A switch panel stands between two level tubes at the front of a small aircraft. At each tube a pair of equal parts, one in front and one behind, holds the panel's edge to the tube. Design that part.

- Datum: the tube's axis, in the panel's mid-plane. The tube is 6 mm across. Z points toward the panel's middle.
- The panel is 6.4 mm thick and 67 mm wide, and starts at Z = 3.1 mm. It has 3.4 mm holes at Z = 8.5 mm: one in the middle and one 27 mm to each side.
- A switch flange on the panel begins 13 mm from the datum.
- The same bolts must hold the panel and grip the tube.
- Someone pressing the switch loads each pair with 25 N.
- Eight a year, all alike.

One row of bolts has two things to squeeze, and if the part lay flat on the panel the tube would stay loose. So only a heel, 1.8 mm high at the far edge, touches the panel; the rest stands 0.2 mm off it. The bolts lie between heel and tube, and the part works as a lever. About a quarter of their force reaches the tube (3.1 mm of 11.6 mm), and the rest holds the panel.

Round the tube each half stops 0.4 mm short of the mid-plane, so the pair can close on it. The part ends 12.5 mm from the axis, 0.5 mm short of the switch's flange. It is as wide as the panel, 67 mm, for a long grip.

It is ABS, printed on its flat outer face with the groove open upward, so it needs no support. At least 4.6 mm of plastic lies behind the tube.

The model, in CadQuery:

```python
"""Panel clamp. One of two halves round a rail (along X). Only its heel stands on the panel, so that the bolts squeeze the rail too."""

import cadquery as cq

RAIL_D = 6
SLIT, LEAD_IN = 0.8, 0.5
CLEAR_D = 3.4
THICK_PLY = 6.4
PANEL_W = 67
PANEL_BOLT = 8.5
PANEL_PITCH = 27
PANEL_CLAMP_T, PANEL_CLAMP_Z = 7.6, (-6.5, 12.5)
PANEL_T, PANEL_HEEL, PANEL_RELIEF = THICK_PLY, 1.8, 0.2


def tube_bore(length):
    """The seat of a 6 mm tube, as it stands when the clamp is drawn shut."""
    r, end = RAIL_D / 2, length / 2
    return (
        cq.Workplane("XY")
        .polyline([
            (-end, 0),
            (-end, r + LEAD_IN),
            (-end + LEAD_IN, r),
            (end - LEAD_IN, r),
            (end, r + LEAD_IN),
            (end, 0),
        ])
        .close()
        .revolve(360, (0, 0), (1, 0))
    )


def holes(d, z):
    """A row of three holes along Y, at the height z."""
    return (
        cq.Workplane("XZ", origin=(0, 0, z))
        .rarray(PANEL_PITCH, 1, 3, 1)
        .circle(d / 2)
        .extrude(PANEL_CLAMP_T)
    )


low, top = PANEL_CLAMP_Z
half = (
    cq.Workplane("YZ")
    .polyline([
        (-PANEL_CLAMP_T, low),
        (-SLIT / 2, low),
        (-SLIT / 2, 1),
        (-PANEL_T / 2 - PANEL_RELIEF, 1),
        (-PANEL_T / 2 - PANEL_RELIEF, top - PANEL_HEEL),
        (-PANEL_T / 2, top - PANEL_HEEL),
        (-PANEL_T / 2, top),
        (-PANEL_CLAMP_T, top),
    ])
    .close()
    .extrude(PANEL_W / 2, both=True)
    .faces("<Y")
    .edges("|X")
    .chamfer(1)
    .cut(tube_bore(PANEL_W))
    .cut(holes(CLEAR_D, PANEL_BOLT))
    .cut(holes(2.5, low))
)

result = half
```
